Join two 2 mm stainless shafts end to end: a small motor's output and the long shaft that it drives up to a propeller head. They turn at 1,700 rpm in either direction, and the motor stalls at 10 mN m. The joint runs under pool water inside a hollow post of 6.7 mm bore, which is screwed on over it afterwards. Nothing may stand out beyond that bore, and the shafts must come apart again for service. Forty a year.

With only 6.7 mm of room, a plain sleeve is the choice; a flexible coupling wouldn't fit, and the long thin shaft bends enough to forgive a small error of line.

The sleeve is 6 mm across, which leaves 0.35 mm all round in the post. It is 12 mm long, so each shaft enters 6 mm. The bore is reamed to 2.02 mm to keep the two ends in line.

One M2 set screw grips each shaft, 3 mm from the middle. The wall is 2 mm, so a 2 mm screw ends flush with the outside and gets about five threads. At stall the grip has to resist 10 mN m at 1 mm radius, only 10 N.

Brass turns and taps easily at this size and stands up to fresh water.

CAD program (build123d, mm):

```python
"""Coupling."""

from build123d import *

SLIP = 0.02
SHAFT_D = 2
COUPLING_D, COUPLING_L, COUPLING_SCREW = 6, 12, 3
CUT = Mode.SUBTRACT
BASE = (Align.CENTER, Align.CENTER, Align.MIN)


def round_bar(d, start, end, at=(0, 0), mode=Mode.ADD):
    """A cylinder or a hole along Z."""
    with Locations((*at, start)):
        Cylinder(d / 2, end - start, align=BASE, mode=mode)


def cross_hole(d, origin, way, depth):
    with Locations(Plane(origin, z_dir=way)):
        Cylinder(d / 2, depth, align=BASE, mode=CUT)


with BuildPart() as coupling:
    round_bar(COUPLING_D, -COUPLING_L / 2, COUPLING_L / 2)
    chamfer(coupling.edges().filter_by(GeomType.CIRCLE), 0.3)
    round_bar(SHAFT_D + SLIP, -COUPLING_L, COUPLING_L, mode=CUT)
    for side in (-1, 1):
        cross_hole(2, (0, 0, side * COUPLING_SCREW), (0, 1, 0), COUPLING_D)

result = coupling.part
```
